- This part takes the charging current on the nose of a robotic mower: 3 A at 21 V, from a sprung pin in the dock.
- The pin is 7 mm thick with a flat tip of 4 mm, and presses with 4 N. Its nominal axis is 19 mm from the mower's centreline. It may land 15 mm to either side of that, and 8 mm higher or lower.
- An M4 clinch stud with a flush 90° head, 5.2 mm across, holds the part and leads the current inside. Its axis is at the pin's height, 12 mm from the centreline.
- A plastic rib on the centreline, 2.7 mm wide, separates this contact from that of the other pole.
- Behind it, the housing offers a boss round the stud and upright ribs 24 and 34 mm from the centreline.
- If the mower drives on, the dock's head pushes on the part with up to 114 N.
- Rain, wet grass, fertiliser. 40,000 a year.

A pin with a 4 mm flat that lands 15 mm off needs 17 mm of metal to either side. The plate is therefore 35 mm wide, centred on the pin's nominal axis, which puts the stud's hole 7 mm off its middle. At 22 mm high, it also takes the 8 mm error up or down.

Its inner edge lies 0.15 mm from the plastic rib, which keeps the plate from turning on its single stud.

I use half-hard copper C110, 1.2 mm thick: it conducts well and blanks cleanly. The plate needn't be stiff enough to carry the 114 N alone, since boss and ribs back it.

The hole is countersunk from 5.2 to 4 mm, 0.6 mm deep. The stud's head then lies flush, and a pin that lands there still finds a flat face.

The plate is blanked in a compound die, countersunk, tumbled to take off the burr, and nickel plated against corrosion.

The nickel wouldn't save a brass plate at the stud. C260 holds 30% zinc, and such brass cracks under lasting tension in damp ammonia, which fertiliser can release. The clinched stud stretches the rim of its hole and breaks the nickel there, so a plate of C260 might split and lose its stud. Copper C110 hardly cracks in this way, conducts better and, half hard, is soft enough for the stud to bite.

CAD program (CadQuery, mm):

```python
"""Nose contact, of half-hard copper C110, nickel plated. A plate about the hole for its stud; z = 0 is the face that the pin meets."""

import cadquery as cq

TOUCH_Y = 19
NOSE_PLATE, NOSE_T, NOSE_Y = (35, 22), 1.2, 12  # each plate takes the whole flat of its pin up to 15.5 mm off centre; y of its stud

STUD_D = 4
STUD_SINK = 5.2

plate = (
    cq.Workplane("XY")
    .center(TOUCH_Y - NOSE_Y, 0)
    .rect(*NOSE_PLATE)
    .extrude(NOSE_T)
    .edges("|Z")
    .fillet(1)
    .faces("<Z")
    .workplane(origin=(0, 0, 0))
    .cskHole(STUD_D, STUD_SINK, 90)
)

result = plate
```
